The closing spring of a circuit breaker pulls on a flat steel hanger, which swings on a fixed pin at the spring's lower end. The hanger is too thin to run on the pin by itself, so a bush is needed between them.

- Pin: 11.95 mm in diameter, held between two lugs 17 mm apart.
- Hanger: 4 mm thick with a 20 mm hole. It must stay midway between the lugs and square to the pin.
- Pull: 440 to 2,090 N, always toward the crank above.
- The hanger swings about 6.5 degrees to either side, once per charging and closing.
- 10,000 cycles without regular greasing, indoors.
- One per breaker, 1,500 a year.

On its own the 4 mm hanger would bear on the pin with 2,090 / (12 x 4) = 44 MPa, steel on steel. The bush spreads the pull over 16 mm, which brings it down to about 11 MPa. Phosphor bronze runs against steel at that pressure with little grease, as the swing is small.

Its length nearly fills the 17 mm between the lugs, so they keep it in place with 0.5 mm on each side.

A barrel of 20.045 mm is pressed into the hanger's hole until a 24 mm flange meets the plate. The flange is 6 mm thick and the barrel stands out 6 mm on the other side. The hanger therefore sits in the middle of the bush, and both lugs share the pull almost equally.

The bush is turned from bar in one piece. Chamfers at both ends of the 12 mm bore help the pin in.

CAD program (build123d, mm):

```python
"""Anchor bush."""

import math
from build123d import *

TIGHT = 0.045
CRANK_ARM_T = 16
PIN_D = 12
HANGER_T = 4
HANGER_BUSH_D = 20
TOP = Plane.XY
FRONT = Plane.XZ
ADD = Mode.ADD
CUT = Mode.SUBTRACT


def outline(*corners):
    """A closed sketch of straights; a corner (u, v, radius) is rounded."""
    points = [Vector(*tuple(c)[:2]) for c in corners]
    ends, arcs = [], []
    for k, (c, p) in enumerate(zip(corners, points)):
        radius = (*c, 0)[2]
        back, on = (points[k - 1] - p).normalized(), (points[(k + 1) % len(points)] - p).normalized()
        half = math.radians(back.get_angle(on)) / 2
        ends.append((p + back * (radius / math.tan(half)), p + on * (radius / math.tan(half))))
        if radius:
            arcs.append((ends[-1][0], p + (back + on).normalized() * (radius / math.sin(half) - radius), ends[-1][1]))
    with BuildSketch() as sketch:
        with BuildLine():
            for arc in arcs:
                ThreePointArc(*arc)
            for (_, a), (b, _) in zip(ends, ends[1:] + ends[:1]):
                if (b - a).length > 1e-6:
                    Line(a, b)
        make_face()
    return sketch.sketch


def pad(sketch, start, end, plane=TOP, mode=ADD, draft=0):
    """Extrudes a sketch between two values of the coordinate that is square to its plane."""
    way = sum(plane.z_dir)
    extrude(plane.offset(start * way) * sketch, amount=abs(end - start), dir=plane.z_dir * math.copysign(1, way * (end - start)), taper=draft, mode=mode)


def boss(d, start, end, at=((0, 0),), plane=TOP, mode=ADD, draft=0):
    with BuildSketch() as rounds:
        with Locations(*at):
            Circle(d / 2)
    pad(rounds.sketch, start, end, plane, mode, draft)


def drill(d, start, end, at=((0, 0),), plane=TOP):
    boss(d, start, end, at, plane, CUT)


def turn(*corners, at=Location(), mode=ADD):
    """Revolves a half section of corners (radius, height) about z of the place given."""
    revolve(at * (FRONT * outline(*corners)), Axis.Z.located(at), mode=mode)


def steps(start, *lengths, lead=0.5):
    """A turned piece along z: each (diameter, up to) in turn, with chamfered ends."""
    edge, z = [], start
    for d, end in lengths:
        edge += [(d / 2, z), (d / 2, end)]
        z = end
    first, last = edge[0][0], edge[-1][0]
    turn((0, start), (first - lead, start), (first, start + lead), *edge[1:-1], (last, z - lead), (last - lead, z), (0, z))


def lead_in(d, *mouths, size=0.5):
    """Chamfers the mouths of a bore along z."""
    for z in mouths:
        turn((0, z - size), (d / 2, z - size), (d / 2 + size, z), (d / 2, z + size), (0, z + size), mode=CUT)


bore = PIN_D
length = CRANK_ARM_T

half = length / 2
with BuildPart() as bush:
    steps(-half, (HANGER_BUSH_D + TIGHT, HANGER_T / 2), (HANGER_BUSH_D + 4, half))
    drill(bore, -half, half)
    lead_in(bore, -half, half, size=0.3)

result = bush.part
```
